Three pivots in each pair of locking pliers need a pin, the same for all, so 600,000 a year.

Each pin passes through two outer walls, 2.5 mm thick and 7.2 mm apart, and a 7 mm thick member that turns between them. All holes are 7 mm. Measured from the middle plane, the outer faces are at 6.1 mm either side, and the tool may not reach beyond 10 mm. The most heavily loaded pin carries 19.8 kN from the middle member to the walls. The joint must turn freely with a little oil, never work loose, and never need service. Keep it cheap.

A riveted pin can't unscrew and needs no second piece. The shank is 6.85 mm, which leaves 0.15 mm of play in the 7 mm holes so that the joint turns.

The load is shared by two shear planes: 19,800 / (2 × 36.85 mm²) = 269 MPa. Bending is worse: 9,900 N × (1.25 + 0.1 + 1.75) mm = 30,700 N·mm, which on a section modulus of 31.6 mm³ makes 970 MPa. Drawn 23MnB4 wire yields at 500 to 600 MPa, so an unhardened pin would bend at this load and the pivot would bind. The pin is therefore hardened and tempered to a yield of at least 940 MPa, as for a 10.9 bolt. The tail alone is softened again by induction, no further in than the outer wall, so that it can be formed. Then only the skin of the shank reaches yield; the whole section would give way at 940 MPa × 53.6 mm³ = 50,400 N·mm, so the pin holds. It is cold-headed from wire, and nickel-plated after the heat treatment.

At assembly only the tail is spun into the second head. Squeezing the whole pin would swell the shank and seize the pivot.

The heads are domes, 9.2 mm across and 2.2 mm high. They overlap the hole by 1.1 mm all round and reach 8.3 mm from the middle plane, inside the 10 mm allowed. With no edges standing up, they don't catch the hand.

CAD program (FreeCAD, mm):

```python
"""Large rivet, of 23MnB4 hardened and tempered as for a 10.9 bolt, its tail softened for spinning."""

import math

import FreeCAD as App
import Part
from FreeCAD import Vector

LARGE_RIVET = (7, 9.2, 2.2)
PIN_PLAY = 0.15  # at the pivots
WEB, SIDE_PLAY = 7, 0.1
TANG = WEB + 2 * SIDE_PLAY  # the gap between the outer walls
SHEET = 2.5
HALF = TANG / 2 + SHEET  # half the width over the outer walls


def domed_rivet(hole, head_d, head_h, play=PIN_PLAY):
    shank = (hole - play) / 2
    top = HALF + head_h
    dome_r = ((head_d / 2) ** 2 + head_h**2) / (2 * head_h)
    mid_x = head_d / 4
    mid_z = top - dome_r + math.sqrt(dome_r**2 - mid_x**2)
    outline = Part.makePolygon([
        Vector(0, 0, top),
        Vector(0, 0, 0),
        Vector(shank, 0, 0),
        Vector(shank, 0, HALF),
        Vector(head_d / 2, 0, HALF),
    ])
    dome = Part.Arc(
        Vector(head_d / 2, 0, HALF), Vector(mid_x, 0, mid_z), Vector(0, 0, top)
    ).toShape()
    profile = Part.Face(Part.Wire(outline.Edges + [dome]))
    half = profile.revolve(Vector(0, 0, 0), Vector(0, 0, 1), 360)
    return half.fuse(half.mirror(Vector(0, 0, 0), Vector(0, 0, 1)))


result = domed_rivet(*LARGE_RIVET)
Part.show(result)
```
